- Holds a 9 g servo against the wall of a robot arm's box. Two per robot, so 4,000 a year.
- Datum: the servo's output axis; x along the case, z up.
- Servo: case 22.8 × 12.2 mm, centred on x 5.3. Its ears span 32.3 mm along x, nominally 2.5 mm thick, but this varies between suppliers. They lie flat on the wall.
- The collar slips over the tail of the case. A flat lead, 3.9 mm wide at its exit, leaves the end of the case at x −6.1 and is in the way.
- The wall, also of acrylic, has M3 threads at (5.3, ±10). The screws have a nylon locking patch.
- The servo stalls at 0.17 N m and must not work loose.
- On one side of the box a moving link comes down to z 13.2 at x 27.

Ears of uncertain thickness rule out spacers or a stepped seat. The collar is a flat plate that touches the ears alone, so its two screws always clamp the servo and never bottom on the wall first. Laser-cut 3 mm acrylic does this without tooling.

The window is 23.3 × 12.7 mm, 0.5 mm over the case. A notch in its end, 4.4 mm wide and reaching 1.5 mm past the edge, lets the lead through as the collar slides on.

Height is 26 mm: it has to surround the screw holes at ±10 mm, and the link passes at 13.2 mm, so the edge stops at 13. That leaves 1.4 mm of sheet outside each 3.2 mm hole, which is thin, so the screws are only drawn up lightly. Their nylon patch, not their tension, keeps them from working loose; liquid thread lock would craze the acrylic. Along x the plate runs from −10.5 to 27 and bears on both ears.

The part in CadQuery (millimetres):

```python
"""Servo collar. It bears on the servo's ears alone, and so grips them whatever their thickness.

Drawn flat from the servo's output axis: y here is the brief's z (up), and the sheet's thickness runs along z.
"""

import cadquery as cq

T = 3  # extruded acrylic sheet, within 0.15
PIVOT_HOLE = 3.2  # an M3 screw runs in it
CASE_L = 22.8
CASE_W = 12.2
CASE_AX = 6.1
CASE_MID = CASE_L / 2 - CASE_AX
WINDOW, WINDOW_R = (CASE_L + 0.5, CASE_W + 0.5), 0.7
LEAD_NOTCH = (3, 4.4)
COLLAR_X, COLLAR_W, COLLAR_SCREW = (-10.5, 27), 26, 10


servo_window = (
    cq.Workplane("XY")
    .moveTo(CASE_MID, 0)
    .rect(*WINDOW)
    .extrude(T)
    .edges("|Z")
    .fillet(WINDOW_R)
)

lead_notch = (
    cq.Workplane("XY")
    .moveTo(CASE_MID - WINDOW[0] / 2, 0)
    .rect(*LEAD_NOTCH)
    .extrude(T)
)

collar = (
    cq.Workplane("XY")
    .moveTo(sum(COLLAR_X) / 2, 0)
    .rect(COLLAR_X[1] - COLLAR_X[0], COLLAR_W)
    .extrude(T)
    .edges("|Z")
    .fillet(3)
    .cut(servo_window)
    .cut(lead_notch)
    .faces(">Z")
    .workplane(origin=(0, 0, T))
    .pushPoints([(CASE_MID, -COLLAR_SCREW), (CASE_MID, COLLAR_SCREW)])
    .hole(PIVOT_HOLE)
)

result = collar
```
